- Two of these carry a hydraulic accumulator inside the frame of a track unit, 320 mm apart along its length.
- Datum: the accumulator's axis. The vessel is 115 mm across and weighs 16 kg. Allow ten times its weight for shocks, 1.6 kN over the pair.
- Frame: flat side plates, inner faces 101 mm to each side of the axis. At both places their top edges run about 36 mm below the axis.
- Above sits a removable clamp, 25 mm wide. Its two M12 bolts stand 82 mm to each side of the axis and reach 24 mm below it. A gap of 4 mm, centred on the axis, must stay open so that the clamp grips.
- Tools reach the place from above only.
- Mud, water and vibration.
- 400 a year.

With no access from below, there can be no nuts: the clamp's bolts must screw into the saddle itself. That sets the thickness. An M12 thread in the edge of a 25.4 mm plate has 6.7 mm of steel on each side, where 19 mm plate would leave 3.5.

So it is a laser-cut block of S355, 202 mm wide to meet both side plates, where it is welded. A 57.5 mm radius is cut to the vessel's own size. The top stops 2 mm below the axis, which is half of the clamp's gap.

It is 85 mm high, which leaves 29.5 mm under the vessel. For 0.8 kN that is far more than strength asks, but the side plates only begin 36 mm below the axis, and this height leaves about 51 mm to weld on each. The holes are tapped after welding, so heat can't pull the threads out of place.

CAD program (FreeCAD, mm):

```python
"""Saddle."""

import FreeCAD as App
import Part
from FreeCAD import Vector

T19 = 19.05
T25 = 25.4
PITCH = {8: 1.25, 10: 1.5, 12: 1.75, 16: 2, 20: 2.5}
FRAME_W = 120
INSIDE_W = FRAME_W - T19
ACCUMULATOR = (115, 520)
SADDLE_HEIGHT = 85
CLAMP_GAP = 4
CLAMP_BOLT_W = 82
CLAMP_THREAD = (12, 26)


def drilled(d, depth, thread, thread_depth):
    """A blind hole down from z = 0, with its drill point and its thread."""
    mouth = Part.makeCylinder(thread / 2, thread_depth, Vector(0, 0, -thread_depth))
    bore = Part.makeCylinder(d / 2, depth - thread_depth, Vector(0, 0, -depth))
    point = Part.makeCone(0, d / 2, 0.3 * d, Vector(0, 0, -depth - 0.3 * d))
    return mouth.multiFuse([bore, point]).removeSplitter()


def tapped(d, depth):
    return drilled(round(d - PITCH[d] + 0.01, 1), depth + 3 * PITCH[d], d, depth)


top, r = -CLAMP_GAP / 2, ACCUMULATOR[0] / 2
saddle = Part.makeBox(2 * INSIDE_W, SADDLE_HEIGHT, T25, Vector(-INSIDE_W, top - SADDLE_HEIGHT, 0))
saddle = saddle.cut(Part.makeCylinder(r, T25))
for x in (-CLAMP_BOLT_W, CLAMP_BOLT_W):
    hole = tapped(*CLAMP_THREAD)
    hole.Placement = App.Placement(Vector(x, top, T25 / 2), App.Rotation(Vector(1, 0, 0), -90))
    saddle = saddle.cut(hole)

result = saddle.removeSplitter()
Part.show(result)
```
